- Ties the two halves of a drone's fuselage together under the deck, where they butt along the centreline. One sits just ahead of a flat antenna and one just behind it.
- Deck shell: 1.2 mm thick, with a 0.15 mm seam at the centre. From the crown its surface drops 0.4 mm at 16 mm from the seam, 2.1 at 32 and 3.3 at 38. Both places have the same arch.
- Each half has two 2.4 mm holes, 16 and 32 mm from the seam, square to the surface, for 2.2 x 6.5 tapping screws from above.
- Leads run below; stay within 20 mm of the deck.
- Loads come from handling: the two edges must stay level when someone presses on one.
- Yearly need: 80.

A flat bar would touch the arched deck only at its crown, and the screws would pull the shell out of shape. The top therefore follows the deck's inner surface, 0.1 mm below it. Powder-printed PA12 gives that curve without a tool and takes tapping screws directly.

The bar is 76 mm across the seam, which leaves 6 mm beyond the outer screws, and 10 mm wide. Its underside is flat. That makes it 7.7 mm thick at the centre and about 5.6 at the outer screws, enough for the 5.2 mm of thread that reaches into it.

Four 1.7 mm pilot holes stand square to the deck, so the heads lie flat on the shell. They run right through. Because the arch is the same at both places, one shape serves for both.

CAD program (build123d, mm):

```python
"""Deck splice. Ties the two halves together under the deck, at each end of the flat antenna."""

import math
from functools import cache
from build123d import *

SLIP = 0.1  # gap between the bar's top and the deck's inner surface
PILOT = {2.2: 1.7, 2.9: 2.3}  # pilot holes for tapping screws
NOSE_X, COWL_X, HULL_HALF, HULL_WALL = 235, -400, 72, 1.2
NOSE_SEAM, COWL_SEAM = (NOSE_X, HULL_HALF, 4, 217, 34, 46, 0.74), (COWL_X, HULL_HALF, 45, 215, 34, 46, 0.74)
HULL = [NOSE_SEAM, (100, HULL_HALF, 9, 222, 34, 46, 0.74), (-110, HULL_HALF, 18, 227, 34, 46, 0.74), (-270, HULL_HALF, 25, 224, 34, 46, 0.74),
        (-340, HULL_HALF, 33, 220, 34, 46, 0.74), COWL_SEAM]
COWL = [COWL_SEAM, (-430, 70, 52, 212, 40, 49, 0.71), (-480, 63, 68, 206, 50, 54, 0.63), (-525, 53, 87, 199, 52, 53, 0.57), (-556, 46, 101, 193, 45.8, 45.8, 0.55)]
SPLICES_X, SPLICE_SCREWS_Y, SPLICE = (24, 178), (-32, -16, 16, 32), (10, 76, 7)
CUT = Mode.SUBTRACT
TOP = (Align.CENTER, Align.CENTER, Align.MAX)


def row_at(rows, x):
    """The section at x, on curves that pass through the rows and never overshoot them."""
    rates = [[(v - u) / (b[0] - a[0]) for u, v in zip(a, b)] for a, b in zip(rows, rows[1:])]
    slopes = [rates[0], *([2 * p * q / (p + q) if p * q > 0 else 0 for p, q in zip(a, b)] for a, b in zip(rates, rates[1:])), rates[-1]]
    k = min(range(len(rates)), key=lambda k: (x - rows[k][0]) * (x - rows[k + 1][0]))
    step = rows[k + 1][0] - rows[k][0]
    t = (x - rows[k][0]) / step
    return [(1 + 2 * t) * (1 - t) ** 2 * a + t * (1 - t) ** 2 * step * p + t * t * (3 - 2 * t) * b + t * t * (t - 1) * step * q
            for a, b, p, q in zip(rows[k], rows[k + 1], slopes[k], slopes[k + 1])]


def hoop(row, inset=0):
    """A fuselage section: two arches and two straight sides."""
    x, half, belly, deck, low, high, full = row
    arches = []
    for way, spring, rise in ((1, deck - high, high), (-1, belly + low, low)):
        corner = Edge.make_bezier((x, half, spring), (x, half, spring + way * rise * full), (x, half * full, spring + way * rise), (x, 0, spring + way * rise))
        points = [corner @ (k / 8) + Vector(0, -(corner % (k / 8)).Z, (corner % (k / 8)).Y) * way * inset for k in range(9)]
        points += [Vector(x, -p.Y, p.Z) for p in points[-2::-1]]
        arches.append(Edge.make_spline(points, [Vector(0, 0, end * way * corner.length / 8) for end in (1, -1)], parameters=list(range(17)), scale=False))
    return Wire([arches[0], Edge.make_line(arches[0] @ 1, arches[1] @ 1), arches[1], Edge.make_line(arches[1] @ 0, arches[0] @ 0)])


def stations(start, end, count=24):
    """Closer together toward the ends, which keeps a loft fair."""
    return [start + (end - start) * (1 - math.cos(math.pi * k / count)) / 2 for k in range(count + 1)]


def lofted(rows, section, inset=0, start=None, end=None):
    start, end = rows[0][0] if start is None else start, rows[-1][0] if end is None else end
    return Solid.make_loft([section(row_at(rows, x), inset) for x in stations(start, end)])


@cache
def hull(inset=0):
    return lofted(HULL, hoop, inset)


@cache
def cowl(inset=0):
    return lofted(COWL, hoop, inset)


def on_hull(x, y, way=1):
    """A place on the deck (way 1) or the belly (-1), with z pointing out."""
    point, normal = max((hull() if x > COWL_X else cowl()).find_intersection_points(Axis((x, y, 0), (0, 0, 1))), key=lambda hit: way * hit[0].Z)
    normal = normal if normal.Z * way > 0 else -normal
    return Plane(point, Vector(1, 0, 0) - normal * normal.X, normal).location


def hull_face(x, inset):
    """The fuselage's section at x, drawn on the YZ plane."""
    return Face(hoop([0, *row_at(HULL, x)[1:]], inset))


x = SPLICES_X[0]
with BuildPart() as part:
    extrude(Pos(0, 0, -row_at(HULL, x)[3]) * hull_face(x, HULL_WALL + SLIP), SPLICE[0] / 2, both=True)
    Box(*SPLICE[:2], SPLICE[2] + 2, align=TOP, mode=Mode.INTERSECT)
    with Locations(*[on_hull(x, 0).inverse() * on_hull(x, y) for y in SPLICE_SCREWS_Y]):
        Cylinder(PILOT[2.2] / 2, 2 * SPLICE[2], align=TOP, mode=CUT)

result = part.part
```
